Each of the two lamps on a crawler's head needs a front that holds it in and protects its lenses.

The lamp is a potted bar, 78 x 22 x 9 mm with round ends, flush in a pocket of the head's front face. Three lenses of 17.8 mm diameter stand 4 mm out of it, 28 mm apart, the middle one on the bar's centre. Between them, 14 mm each side of centre, are two M3 clearance holes through the bar, with M3 threads 5 mm deep in the head below. An O-ring behind the bar has to be kept squeezed. The face round the pocket is 90 x 33 mm with round ends, and nothing may overhang it.

Expect sewage, grit and knocks against pipe joints. 400 a year.

The bezel clamps the lamp, so it bears on both the bar and the head's face round it. I mill it from 6061 to the full 90 x 33 mm outline, which covers the pocket's edge by at least 5 mm.

It is 5 mm thick. The lenses stand 4 mm high, so they end 1 mm below the front and a pipe joint meets metal first. Each has an 18 mm hole, 0.1 mm clear all round, with a 0.8 mm chamfer at the front.

Two countersunk M3 screws go through bezel and bar into the head. They squeeze the O-ring and hold both parts, so the lamp needs no screws of its own. They fit between the lens holes with about 0.8 mm of face left beside each countersink; an M4 countersink would cut into the holes' chamfers.

A 1.5 mm chamfer round the front edge lets the head slide off an obstacle. The piece is milled from the front and then faced to thickness.

The part in CadQuery (millimetres):

```python
"""Lamp bezel."""

import cadquery as cq

FREE_HOLE = {2: 2.4, 2.5: 2.9, 3: 3.4, 4: 4.5, 5: 5.5, 6: 6.6}  # ISO 273 medium
LAMP_L = 90
LAMP_H = 33
LAMP_PITCH = 28
SIDES = (-1, 1)

LAMP_BOLTS = [(side * LAMP_PITCH / 2, 0) for side in SIDES]

bezel = (
    cq.Workplane("XY")
    .slot2D(LAMP_L, LAMP_H)
    .extrude(5)
    .faces(">Z")
    .edges()
    .chamfer(1.5)
)

bezel = (
    bezel.faces(">Z")
    .workplane(origin=(0, 0, 5))
    .pushPoints([(k * LAMP_PITCH, 0) for k in (-1, 0, 1)])
    .cskHole(18, 18 + 2 * 0.8, 90)
)

# For ISO 10642.
bezel = (
    bezel.faces(">Z")
    .workplane(origin=(0, 0, 5))
    .pushPoints(LAMP_BOLTS)
    .cskHole(FREE_HOLE[3], 2 * 1.12 * 3, 90)
)

result = bezel
```
